- Draws the two sides of a scissor jack together when cranked.
- Datum: the face that bears on the thrust bearing. Distances run from there into the jack.
- 0 to 12 mm: thrust bearing, 12 mm bore, 26 mm outside.
- 12 to 32 mm: a trunnion with a 12.5 mm bore, in which the screw turns.
- Two stop sleeves, 12.4 mm bore, are slipped on from the far end and swaged in. Their 5 mm wide necks centre on 40.8 and 124.3 mm.
- A 28 mm long nut, Tr12 x 2 right-hand, is centred at 334 mm when folded. It travels 187 mm toward the datum.
- A far trunnion with a 13 mm bore rides 50 mm beyond the nut and moves with it. The screw's end runs through it as the jack rises.
- A crank eye is welded on behind the bearing face; its foot is 20.3 x 6 mm.
- Pull 17.9 kN with 18 Nm of torque. The load must not turn the screw back.
- Greased; grit and damp. 300,000 a year.

I treat this as a long bolt: 23MnB4 wire, shank reduced, collar upset, thread and grooves rolled, then quenched and tempered to 30 HRC. The 9.5 mm core carries 252 MPa in tension and 313 MPa with torsion. Rolling wastes no steel at this volume.

The collar is 26 mm across to match the bearing, and 4.5 mm thick. Its end stays flat over 22.4 mm, enough for the eye's foot. The eye goes on before hardening, so the temper also softens the weld.

A plain 11.9 mm journal runs 46 mm from the collar, through bearing and trunnion. The thread follows, with a lead angle of 3.3 degrees against about 7 degrees of friction, so it holds.

Each stop sleeve gets a groove 5 mm wide and 9.6 mm in diameter, no deeper than the core. The one in the thread has a plain land on each side. The screw ends at 348 mm in a point tapering to 7.5 mm, which finds the nut.

The part in CadQuery (millimetres):

```python
"""Lead screw. The bearing face is at z = 0, and the screw runs into the jack toward -z."""

import cadquery as cq
from math import cos, radians, tan

ARM = 168  # rivet to trunnion
RIVET_X = 15  # half the spacing of the rivets that the arms turn on
FOLDED, RAISED = 5, 64  # arm angles
SIDE_PLAY = 0.3  # between the trunnion and the first stop sleeve
EDGE_R = 0.5
BARREL_D = 25
PIN_FLAT = 7.5
SCREW_D, PITCH, THREAD_ANGLE = 12, 2, 30
SCREW_LENGTH, POINT_D, POINT_L = 348, 7.5, 6  # the point runs up to the crests, and finds the bore of the far trunnion
SHANK_D, SCREW_CORE, GROOVE_W = 11.9, 9.5, 0.7  # crests and journal slip through the bearing; the groove at its root
JOURNAL, NECK_D, NECK = 46, 10.7, 2  # the neck is the blank that the thread is rolled on
THREAD_TO = -JOURNAL - NECK
COLLAR_D, COLLAR_H, COLLAR_R = 26, 4.5, 1.8
RING_SKIRT = 6
SEAT_D, SEAT_W, SEAT_LAND = 9.6, 5, 2.5  # the groove stops short of the core; in the thread, its metal is rolled up into a land on each side
BEARING_H = 12
LINK_REACH = 50
NUT_LENGTH = 28
PIN_X = RIVET_X + ARM * cos(radians(FOLDED))
COLLAR_X = PIN_X + PIN_FLAT + BEARING_H
NUT_X = LINK_REACH - PIN_X
NUT_TRAVEL = 2 * ARM * (cos(radians(FOLDED)) - cos(radians(RAISED)))
RING_X = (PIN_X - BARREL_D / 2 - SIDE_PLAY, NUT_X + NUT_LENGTH / 2 + NUT_TRAVEL)  # their faces: the first pushes the trunnion out to fold the unloaded jack, the second stops the nut at full height
SEATS = (RING_X[0] - RING_SKIRT - SEAT_W / 2 - COLLAR_X, RING_X[1] + RING_SKIRT + SEAT_W / 2 - COLLAR_X)  # their grooves, from the collar


def revolved(section):
    return section.revolve(360, (0, 0, 0), (0, 1, 0))


def threaded_length():
    """The thread of the screw, from its tip at z = 0 up; it runs out on the point."""
    root, over, length = SCREW_CORE / 2, SHANK_D / 2 + 0.2, SCREW_LENGTH + THREAD_TO
    mouth = GROOVE_W / 2 + (over - root) * tan(radians(THREAD_ANGLE / 2))
    pointed = revolved(
        cq.Workplane("XZ")
        .polyline([(0, 0), (POINT_D / 2, 0), (SHANK_D / 2, POINT_L), (SHANK_D / 2, length), (0, length)])
        .close()
    )
    groove = (
        cq.Workplane("XZ")
        .polyline([(root, -GROOVE_W / 2), (over, -mouth), (over, mouth), (root, GROOVE_W / 2)])
        .close()
        .sweep(cq.Wire.makeHelix(PITCH, PITCH, root), isFrenet=True)
        .val()
    )
    turns = [groove.moved(cq.Location((0, 0, k * PITCH))) for k in range(length // PITCH + 1)]
    return pointed.cut(cq.Workplane().newObject(turns))


def screw_head_section():
    """Neck, journal and collar; the collar bears at z = 0."""
    return (
        cq.Workplane("XZ")
        .moveTo(0, THREAD_TO)
        .lineTo(NECK_D / 2, THREAD_TO)
        .lineTo(SHANK_D / 2, -JOURNAL)
        .lineTo(SHANK_D / 2, -EDGE_R)
        .tangentArcPoint((EDGE_R, EDGE_R))
        .lineTo(COLLAR_D / 2 - EDGE_R, 0)
        .tangentArcPoint((EDGE_R, EDGE_R))
        .lineTo(COLLAR_D / 2, COLLAR_H - COLLAR_R)
        .tangentArcPoint((-COLLAR_R, COLLAR_R))
        .lineTo(0, COLLAR_H)
        .close()
    )


head, rod = revolved(screw_head_section()), threaded_length()
screw = head.union(rod.translate((0, 0, -SCREW_LENGTH)))
screw = screw.union(
    cq.Workplane(origin=(0, 0, SEATS[1])).cylinder(SEAT_W + 2 * SEAT_LAND, SHANK_D / 2)
)
for z in SEATS:
    screw = screw.cut(
        cq.Workplane(origin=(0, 0, z)).circle(SCREW_D).circle(SEAT_D / 2).extrude(SEAT_W / 2, both=True)
    )

result = screw
```
